A toothed belt in a wheel washer is tightened by a ball bearing that presses on its back. Design the post that carries this bearing.

All heights are from the flat mounting face:
- the bearing has a 10 mm bore and is 10 mm wide, and its middle must stand at 12.5 mm;
- only its inner ring may be touched, within a 14.4 mm circle;
- one M4 bolt enters from the free end and is held in the mounting.

The bearing must shift by at least 2.5 mm across the belt, be set with ordinary spanners and stay where it is set. The belt presses on it with up to 260 N. Spray reaches it. Ten posts are needed a year.

An eccentric does the adjusting without a slot or a second screw. The 4.5 mm bolt hole lies 1.5 mm off the post's axis, so half a turn moves the bearing 3 mm. Tightening the same bolt locks it.

The post starts as 12 mm hexagon bar. The lowest 7.5 mm keeps its hexagon, where a 12 mm spanner fits under the bearing. That foot is also the bearing's shoulder: its corners measure 13.9 mm, inside the permitted 14.4 mm. Above it a journal of 10.01 mm is turned 10 mm long, for a light press in the inner ring. The bearing's middle comes to 7.5 + 5 = 12.5 mm.

A larger throw would soon break through: at 1.5 mm the wall beside the hole is already down to 1.25 mm. Stainless 303 turns freely and stands the spray. The hole is drilled in a jig, which fixes its offset.

The part in CadQuery (millimetres):

```python
"""Idler post."""

import math
import cadquery as cq

CLEAR = {3: 3.4, 4: 4.5, 5: 5.5}
LEAD_IN = 0.4
BAY_X, PLATE_T, HOLDER_T = 289, 8, 6
ROLLER_L = 300
ROLLER_GAP = 1
BAY_HALF = ROLLER_L / 2 + ROLLER_GAP + HOLDER_T
INNER_FACE = BAY_X - BAY_HALF
INNER_BACK = INNER_FACE - PLATE_T
IDLER_BORE, IDLER_WIDTH = 10, 10
JOURNAL_FIT = 0.01
LINK_BELT_X = 111.5
POST_HEX, POST_HEX_L, POST_THROW = 12, INNER_BACK - LINK_BELT_X - IDLER_WIDTH / 2, 1.5
POST_D = IDLER_BORE + JOURNAL_FIT

post = (
    cq.Workplane("XY")
    .polygon(6, POST_HEX / math.cos(math.pi / 6))
    .extrude(POST_HEX_L)
    .faces(">Z")
    .workplane(origin=(0, 0, 0))
    .circle(POST_D / 2)
    .extrude(IDLER_WIDTH)
    .faces(">Z")
    .edges()
    .chamfer(LEAD_IN)
    .faces(">Z")
    .workplane(origin=(POST_THROW, 0, 0))
    .hole(CLEAR[4])
)

result = post
```
